When a power chuck opens, its plunger pushes a tilting equaliser forward. This bushing is the seat between the two.

- Plunger: 44.97 mm journal and a 60 mm collar, whose front face is the datum.
- Equaliser: spherical back of R62, centred on the axis 60 mm ahead of the datum, with a 48 mm bore. It tilts 0.8° either way and must keep about 0.15 mm of play here, because another seat in front holds it during clamping.
- Surrounding bore: 72 mm.
- Push up to 35.3 kN, when the equaliser meets its front stop.
- Grease is fed along the journal.
- One per chuck, 120 a year.

The equaliser rocks on this seat under load, so the seat should be hard all through and replaceable without scrapping the plunger. A separate ring of 100Cr6 does that. It is turned, hardened, and ground in its bore and cup.

The cup has a radius of 62.15 mm about the equaliser's own centre. That leaves the 0.15 mm of play and lets the equaliser tilt without shifting.

The outside is 66 mm, 3 mm clear of the surrounding bore all round. The seat then reaches from the equaliser's 48 mm bore out to about 64.6 mm. That is some 1,470 mm² seen along the axis, or 24 MPa if 35.3 kN were spread evenly. It isn't: in the slightly larger cup the equaliser touches first at the edge of its bore, with about 0.01 mm still open at the rim. Even a band only 1 mm wide there would carry the push at about 230 MPa, which is little for hardened 100Cr6.

The ring is only about 2 mm thick at its bore and 6.9 mm at the rim. The collar backs the thin part.

The part in CadQuery (millimetres):

```python
"""Rear bushing. z runs forward along the axis; the collar's front face, the datum, is at z = -83."""

from math import sqrt
import cadquery as cq

BREAK = 0.5  # lead-in chamfer
PLUNGER_COLLAR_Z = -83
JOURNAL_R = 22.5
BALL_Z = -23
REAR_BALL_R = 62
BALL_PLAY = 0.15
BUSHING_R = 33

rim = round(BALL_Z - sqrt(REAR_BALL_R**2 - (BUSHING_R - 1) ** 2), 1)

ball = cq.Workplane("XY", origin=(0, 0, BALL_Z)).sphere(REAR_BALL_R + BALL_PLAY)

bushing = (
    cq.Workplane("XZ")
    .polyline(
        [
            (JOURNAL_R + BREAK, PLUNGER_COLLAR_Z),
            (BUSHING_R - BREAK, PLUNGER_COLLAR_Z),
            (BUSHING_R, PLUNGER_COLLAR_Z + BREAK),
            (BUSHING_R, rim),
            (JOURNAL_R, rim),
            (JOURNAL_R, PLUNGER_COLLAR_Z + BREAK),
        ]
    )
    .close()
    .revolve(360, (0, 0, 0), (0, 1, 0))
    .cut(ball)
)

result = bushing
```
